On a rail-borne carrier at a solar farm, this part forms the floor, front and rear of an IP65 box for electronics and battery; separate end walls, 480 mm wide and 290 mm high, close it 680 mm apart over their outer faces, and a lid presses a 10 mm wide foam strip onto its top edge. From the floor's centre, x toward the right end and y to the rear, it sits on two beams with M6 screws at (±300, ±220), and carries an electronics plate on M5 at (-100 ± 188, 75 ± 123) and a battery strap on M5 at (-136 ± 148, -150), about 6 kg in all. Front and rear each take two lid catches at x = ±270, with M4 screws 218 and 240 mm up; one M16 cable gland goes in front and six at the rear, with a 22 mm switch and an M12 vent.

I fold floor, front and rear as one trough from 1.5 mm 5052, so only the two end walls need welding. It is powder-coated after that.

The top edges turn inward by 14 mm. This gives the 10 mm foam a flat seat and stiffens the long walls between the catches.

A 1.5 mm sheet holds under two turns of an M5 thread. So the floor gets holes for pressed-in nuts and standoffs, and the catch holes take pressed-in nuts as well. The four M6 places lie over the beams, which puts the box's weight on the beams and not on the free sheet.

The rear glands stand in two rows, 60 and 110 mm up. They are 60 mm apart in a row and the rows are staggered by 30 mm, so a spanner reaches each one. The switch sits higher, at 200 mm, and the vent at 120 mm. Every hole is cut in the flat blank, before folding.

The model, in CadQuery:

```python
"""Shuttle box."""

import cadquery as cq

SIDES = (-1, 1)
SKIN = 1.5
BEND_R = 2
CLINCH = {4: (5.4, 7.9, 2), 5: (6.4, 8.7, 2), 6: (8.7, 11, 4)}  # hole, body, height
STANDOFF = {3: (4.2, 10), 5: (7.1, 10)}  # hole, length
CHASSIS_CROSS_Y = (560, 2920, 3360)
CASE_X, CASE_Y, CASE_H = (556, 1236), (2900, 3380), 290
CASE_L, CASE_W = CASE_X[1] - CASE_X[0], CASE_Y[1] - CASE_Y[0]
CASE_CENTRE_Y = sum(CASE_Y) / 2
CASE_BOLTS = [(sx * 300, y - CASE_CENTRE_Y) for sx in SIDES for y in CHASSIS_CROSS_Y[1:]]
CATCH_X, CATCH_Z = 270, (218, 240)
CASE_GEAR, CASE_BATTERY = (-100, 75), (-136, -150)
CASE_GLANDS = {"front": [(10, 28)],
               "rear": [(x + 60 * k, z) for x, z in ((130, 110), (160, 60)) for k in range(3)]}  # (along the wall, height)
CASE_BUTTONS, CASE_VENT = [(-100, 200)], (0, 120)
RIM = 14
GLAND_HOLE, BUTTON_HOLE, STUD_HOLE = 16.3, 22.3, 12.3
STRAP_BOLTS = 296
GEAR_BOLTS = [(sx * 188, sy * 123) for sx in SIDES for sy in SIDES]


def pins(plane, d, length, points):
    return plane.pushPoints(points).circle(d / 2).extrude(length)


def trough(width, height, length):
    """Open along X, with its underside on z = 0."""
    inside = (
        cq.Workplane("XY", origin=(0, 0, SKIN))
        .box(length, width - 2 * SKIN, height - 2 * SKIN, centered=(True, True, False))
        .edges("|X").fillet(BEND_R)
    )
    mouth = cq.Workplane("XY", origin=(0, 0, height / 2)).box(
        length, width - 2 * RIM, height, centered=(True, True, False)
    )
    return (
        cq.Workplane("XY")
        .box(length - 2 * SKIN, width, height, centered=(True, True, False))
        .edges("|X").fillet(BEND_R + SKIN)
        .cut(inside)
        .cut(mouth)
    )


floor = cq.Workplane("XY")
front = cq.Workplane("XZ", origin=(0, -CASE_W / 2, 0))
rear = cq.Workplane("XZ", origin=(0, CASE_W / 2, 0))

gear_points = [(CASE_GEAR[0] + x, CASE_GEAR[1] + y) for x, y in GEAR_BOLTS]
strap_points = [(CASE_BATTERY[0] + s * STRAP_BOLTS / 2, CASE_BATTERY[1]) for s in SIDES]
catch_points = [(s * CATCH_X, z) for s in SIDES for z in CATCH_Z]

result = (
    trough(CASE_W, CASE_H, CASE_L)
    .cut(pins(floor, STANDOFF[5][0], SKIN, gear_points))
    .cut(pins(floor, CLINCH[5][0], SKIN, strap_points))
    .cut(pins(floor, CLINCH[6][0], SKIN, CASE_BOLTS))
    .cut(pins(front, CLINCH[4][0], -CASE_W, catch_points))
    .cut(pins(front, GLAND_HOLE, -SKIN, CASE_GLANDS["front"]))
    .cut(pins(rear, GLAND_HOLE, SKIN, CASE_GLANDS["rear"]))
    .cut(pins(rear, BUTTON_HOLE, SKIN, CASE_BUTTONS))
    .cut(pins(rear, STUD_HOLE, SKIN, [CASE_VENT]))
)
```
